We need the front housing of a small underwater motor, closed at the nose. All depths are from its open end.

- Rear cap: 46 mm outside, to be flush. Its spigot is 42.4 across to 6 deep, then a 41.96 pilot to 10 deep; a 1.5 mm O-ring on a 40.1 groove lies 1.9 to 4 deep.
- A loose ring, 41.96 × 6 with a 0.5 mm chamfer round the rim of its deeper end, lies from 12 to 18 deep and is pulled toward the opening with 2.7 kN against a bought snap ring for 42 mm bores, 1.5 thick.
- Stator 40.96 × 44, from 24 to 68 deep, bonded in. Its front end turns, 38.5 across with a 1 mm chamfer round the rim of their end, reach 72.5.
- Ball bearing 13 × 5, from 73.5 to 78.5, sliding, with a 1 mm wave washer, 12.6 across, beyond.
- Up to 103 W of heat to the water; 3 bar outside; 150 N sideways on the nose; sea water.
- Quantity: 1,000 a year.

Bearing, stator and cap must share one axis, so their seats are bored in a single chucking from the open end. The part is turned from 6061-T6 and anodised. Aluminium also carries the heat: through the 2.5 mm wall over the stator, 103 W costs less than 1 K.

The bores step down inward, from 42.5 for the O-ring to 42, 41 and 39.5, so each piece passes the seats before its own. The step at 68 mm stops the stator. A ramp at the mouth eases the O-ring in.

The snap ring's groove is 43.2 mm across and leaves the thinnest wall behind the O-ring, 1.4 mm. At 3 bar that wall carries 0.3 × 23 / 1.4 = 5 MPa.

The nose is a dome of 50 mm radius blending through 14 mm into the cylinder, with 3 mm of metal ahead of the washer on the axis. Overall length is 82.5 mm.

The part in CadQuery (millimetres):

```python
"""Shell. Z runs from the dome's tip, at 0, to the open end, at 82.5; a depth in the brief is 82.5 - z."""

import math
import cadquery as cq

EDGE = 0.3  # broken edges
LEAD = 0.5  # lead-in of bores and spigots
POD_D = 46
SEAM_AT = 82.5
CROWN_R, KNUCKLE_R = 50, 14  # the dome's two radii
SHELL_BORE, SHELL_FLOOR, SHELL_CORNER_R = 39.5, 9.5, 2.5  # room for the front end turns
SPIGOT_SEAT_D = 42  # centres the tie ring and the cap
GLAND_D, GLAND_L = 42.5, 6.5  # smooth bore on which the O-ring seals
RAMP_L, RAMP_H = 1.2, 0.4  # ramp that eases a rubber seal in
STATOR_D = 41
STACK_AT = 14.5
BEARING_D = 13
FRONT_BEARING_AT = 4
WAVE_H = 1
WAVE_SEAT_D = 12.75  # the floor of the reamed seat stays as drilled
WAVE_AT = FRONT_BEARING_AT - WAVE_H
TIE_RING_AT = 64.5
TIE_RING_T = 6
TIE_RING_FLOAT = 0.2
SNAP_T = 1.5
SNAP_GROOVE_D = 43.2
SNAP_GROOVE_W = 1.6
SNAP_AT = TIE_RING_AT + TIE_RING_T
KNUCKLE_OFF = POD_D / 2 - KNUCKLE_R
DOME_L = CROWN_R - math.sqrt((CROWN_R - KNUCKLE_R) ** 2 - KNUCKLE_OFF**2)


def half_section(*corners):
    """The half section through corners (r, z); a third number is the radius of an arc that ends there, positive if it turns clockwise."""
    section = cq.Workplane("XZ").moveTo(*corners[0])
    for r, z, *arc in corners[1:]:
        section = section.radiusArc((r, z), arc[0]) if arc else section.lineTo(r, z)
    return section.close()


def band(inner_d, outer_d, low, high):
    """The half section of a plain ring or groove."""
    return half_section((inner_d / 2, low), (outer_d / 2, low), (outer_d / 2, high), (inner_d / 2, high))


def shell_outside():
    blend_r = KNUCKLE_OFF * CROWN_R / (CROWN_R - KNUCKLE_R)
    blend_z = CROWN_R - math.sqrt(CROWN_R**2 - blend_r**2)
    return [(0, 0), (blend_r, blend_z, -CROWN_R), (POD_D / 2, DOME_L, -KNUCKLE_R), (POD_D / 2, SEAM_AT - EDGE / 2), (POD_D / 2 - EDGE / 2, SEAM_AT)]


def shell_inside():
    """From the mouth to the floor: the seats of the O-ring, of spigot and tie ring, and of the stator on its shoulder."""
    gland_end, ledge = SEAM_AT - GLAND_L, TIE_RING_AT - TIE_RING_FLOAT
    return [(GLAND_D / 2 + RAMP_H, SEAM_AT), (GLAND_D / 2, SEAM_AT - RAMP_L), (GLAND_D / 2, gland_end), (SPIGOT_SEAT_D / 2, gland_end - LEAD), (SPIGOT_SEAT_D / 2, ledge + LEAD), (STATOR_D / 2, ledge),
            (STATOR_D / 2, STACK_AT), (SHELL_BORE / 2, STACK_AT), (SHELL_BORE / 2, SHELL_FLOOR + SHELL_CORNER_R), (SHELL_BORE / 2 - SHELL_CORNER_R, SHELL_FLOOR, SHELL_CORNER_R)]


seat = [(BEARING_D / 2 + LEAD, SHELL_FLOOR), (BEARING_D / 2, SHELL_FLOOR - LEAD), (BEARING_D / 2, WAVE_AT + LEAD), (WAVE_SEAT_D / 2, WAVE_AT + LEAD), (WAVE_SEAT_D / 2, WAVE_AT)]  # for the front bearing
shell = half_section(*shell_outside(), *shell_inside(), *seat, (0, WAVE_AT)).revolve(360, (0, 0, 0), (0, 1, 0))
snap_groove = band(STATOR_D, SNAP_GROOVE_D, SNAP_AT + SNAP_T - SNAP_GROOVE_W, SNAP_AT + SNAP_T).revolve(360, (0, 0, 0), (0, 1, 0))  # snap ring's groove

result = shell.cut(snap_groove)
```
